A 460 V motor has 18 stator slots, and each needs a wedge to close it: 360,000 a year. The wedge keeps 0.71 mm wire from slipping out through the slot's mouth and insulates it from the tooth lips.

Radii are from the motor's axis.

- The mouth is 2.4 mm wide, and the lips' inner faces are at 34.5 mm. The rotor turns in the bore, at 33.5 mm, so nothing may stand into it.
- Paper lines both flanks from 34.6 mm outward. Between the linings the slot is 7.4 mm wide there, and the flanks open at 20 degrees to each other.
- The core is 90 mm long. The linings stand out 3 mm at each end, and the end turns begin at 5 mm.

The wedge is pushed in endways over the finished coil, then varnished and baked. It must stand 155 °C. Within the core's length, the way along the surfaces from wire to iron must be at least 5 mm. Room that it takes is lost to copper.

A flat strip behind the lips would end where the linings end, with the wire right beside bare iron. So the wedge is a U, with its round nose just behind the slot's mouth and its legs lying on the linings.

The legs reach out to radius 39.8 mm. From there back to the lining's edge the way is (39.8 - 34.6) / cos 10° = 5.3 mm, over the 5 asked.

The nose has an outside radius of 4.4 mm, far too wide for the 2.4 mm mouth. It ends about 1 mm short of the bore, clear of the rotor.

Aramid paper insulates and stands 155 °C. At 0.3 mm it takes little room, and wire fills the inside of the U.

The length is 90 + 2 x 3 = 96 mm, level with the linings. The section is the same throughout, so each piece is a rectangle die-cut from sheet and folded hot over a form.

The part in FreeCAD (millimetres):

```python
"""Slot wedge."""

import FreeCAD as App
import Part
from FreeCAD import Vector
from math import cos, radians, sin, tan

CORE_L = 90
SLOTS = 18
TOOTH_W = 4.2
SLOT_CENTRE = 42.3
SLOT_R = SLOT_CENTRE * sin(radians(180 / SLOTS)) - TOOTH_W / 2
LINER_T, CUFF, WEDGE_T, WEDGE_R, WEDGE_END, SEPARATOR_R = 0.25, 3, 0.3, 4.4, 39.8, 41.4


def flank(inset, r):
    """Half the width of a slot at radius r, less inset."""
    lean = radians(180 / SLOTS)
    return (SLOT_R - inset) / cos(lean) - (SLOT_CENTRE - r) * tan(lean)


def cap(inset, end):
    """A round nose behind the slot's mouth, and two legs along the liner as far as radius end; less inset."""
    lean = radians(180 / SLOTS)
    half = flank(LINER_T + inset, end)
    r = WEDGE_R - inset
    x = end - half / tan(lean) + r / sin(lean)  # centre of the nose
    z = -(CORE_L / 2 + CUFF)

    top = Vector(end, half, z)
    top_tangent = Vector(x - r * sin(lean), r * cos(lean), z)
    nose = Vector(x - r, 0, z)
    bottom_tangent = Vector(x - r * sin(lean), -r * cos(lean), z)
    bottom = Vector(end, -half, z)

    wire = Part.Wire([
        Part.LineSegment(top, top_tangent).toShape(),
        Part.Arc(top_tangent, nose, bottom_tangent).toShape(),
        Part.LineSegment(bottom_tangent, bottom).toShape(),
        Part.LineSegment(bottom, top).toShape(),
    ])
    return Part.Face(wire)


length = Vector(0, 0, 2 * (CORE_L / 2 + CUFF))
wedge = cap(0, WEDGE_END).extrude(length)
wedge = wedge.cut(cap(WEDGE_T, SEPARATOR_R).extrude(length))

result = wedge
Part.show(result)
```
